- Covers the steel rack ear of a server case, and carries a hinged flap that hides the rack screw.
- Datum: middle of the lower edge on the ear's front face; x toward the case, y forward, z up (mm).
- Room: x -12.2 to 12.6, y up to 38, z 0 to 88.9.
- The ear has countersunk holes for 2.2 x 7.5 thread-forming screws, from behind through 2 mm, at (x, z) = (-5.4, 66), (-5.9, 37), (0.1, 32), (0.1, 11).
- Rack screw at x -3.45, z 21.83: 10 across, standing out to y 15.
- Flap: 19.8 wide, on a 2 x 24 pin (one end knurled to 2.2) along x at y 19.4, z 41. Its barrel's radius is 2.4. Shut, it reaches down to z 2.2 with its back at y 20.
- Rubber rings at the barrel's ends need cheeks 20.6 apart at the pin.
- Finger loads only; indoors, 35 °C; flame class V-0.
- 3,000 a year.

A hollow shape with bosses, a pocket and a hinge suits injection moulding, and PC-ABS V0 meets the flame class. The cap is 24.4 mm wide, 22 mm deep and 88 mm high, with 0.5° of draft.

The lower front is a pocket 14 mm deep. A 10.5 mm hole in its floor passes the rack screw, whose end stays 5 mm behind the shut flap. A small block at the bottom reaches y 20 and stops the flap.

Behind the pocket and in the upper half the cap is hollowed from the rear, which keeps the main walls near 1.8 mm. Four 4.7 mm bosses take the screws. The three lower holes are 6.2 mm deep, and all the screws enter 5.5 mm.

The boss at z 66 is 20.2 mm long. With a 6.2 mm hole, 14 mm of it would be solid, 4.7 mm thick on a 1.8 mm wall, and would leave a sink mark on the front. Its hole is therefore 20.7 mm deep, which leaves 1.3 mm of front over the hole and no spot there thicker than about 2 mm. The core pin for this hole is slender, 1.8 mm thick at its root and 1.4 mm at its tip, so it is a separate hardened pin that can be changed. If the melt bends it a little, it is the tip that moves, and no screw reaches there.

The pin's 2 mm hole runs through both cheeks, so the mould needs a slide at each side. The pin's knurled end grips in one cheek.

The model, in CadQuery:

```python
"""Plain ear cap. About the middle of its lower rear edge."""

import cadquery as cq

HEIGHT = 88
DRAFT = 0.5
PIN_D = 2
EAR_X = 482.6 / 2
RACK_X = 465.1 / 2
RACK_Z = 21.83
CAP_W = 24.4
CAP_L = 22
CAP_WALL = 1.8
POCKET_Y = 8
FLAP_Y = 19.4
FLAP_Z = 41
CAP_X = EAR_X - CAP_W / 2
CAP_SCREWS = ((234.5, 66), (235, 37), (229, 32), (229, 11))


def across(x, z, start, end):
    """A workplane across y, centred on (x, z) at start and facing end."""
    return cq.Workplane(cq.Plane(origin=(x, start, z), xDir=(1, 0, 0), normal=(0, end - start, 0)))


def pad(start, end, x0, x1, z0, z1, r=0):
    """A rectangular pad or pocket along y; it narrows toward the end."""
    outline = cq.Sketch().rect(x1 - x0, z1 - z0)
    if r:
        outline = outline.vertices().fillet(r)
    plane = across((x0 + x1) / 2, (z0 + z1) / 2, start, end)
    return plane.placeSketch(outline).extrude(abs(end - start), taper=DRAFT)


def rod(start, end, d, x, z, taper=0):
    """A round boss or hole along y."""
    return across(x, z, start, end).circle(d / 2).extrude(abs(end - start), taper=taper)


side = -1

x, inner, front = CAP_W / 2, CAP_W / 2 - CAP_WALL, CAP_L - CAP_WALL
cap = (
    pad(0, CAP_L, -x, x, 0, HEIGHT, r=3)
    .cut(pad(0, front, -inner, inner, FLAP_Z + 3 + CAP_WALL, HEIGHT - CAP_WALL, r=1.2))
    .cut(pad(0, POCKET_Y - CAP_WALL, -inner, inner, CAP_WALL, FLAP_Z + 6, r=1.2))
    .cut(pad(CAP_L, POCKET_Y, -inner + 0.1, inner - 0.1, CAP_WALL, FLAP_Z + 3, r=1.2))  # for the rack screw
    .union(pad(POCKET_Y, FLAP_Y + 0.6, -3, 3, 1, CAP_WALL + 1.2))  # the flap's stop
    .cut(rod(POCKET_Y, 0, 10.5, side * (RACK_X - CAP_X), RACK_Z))
)
for u, z in CAP_SCREWS:
    at = (side * (u - CAP_X), z)
    cap = cap.union(rod(front if z > FLAP_Z else POCKET_Y - CAP_WALL, 0, 4.7, *at, taper=DRAFT))
    depth = front + 0.5 if z > FLAP_Z else 6.2  # the long boss is cored into the front, which would sink over a solid one
    cap = cap.cut(rod(0, depth, 1.8, *at, taper=DRAFT))
cap = cap.cut(cq.Workplane("YZ", origin=(-x, FLAP_Y, FLAP_Z)).circle(PIN_D / 2).extrude(CAP_W))

result = cap
```
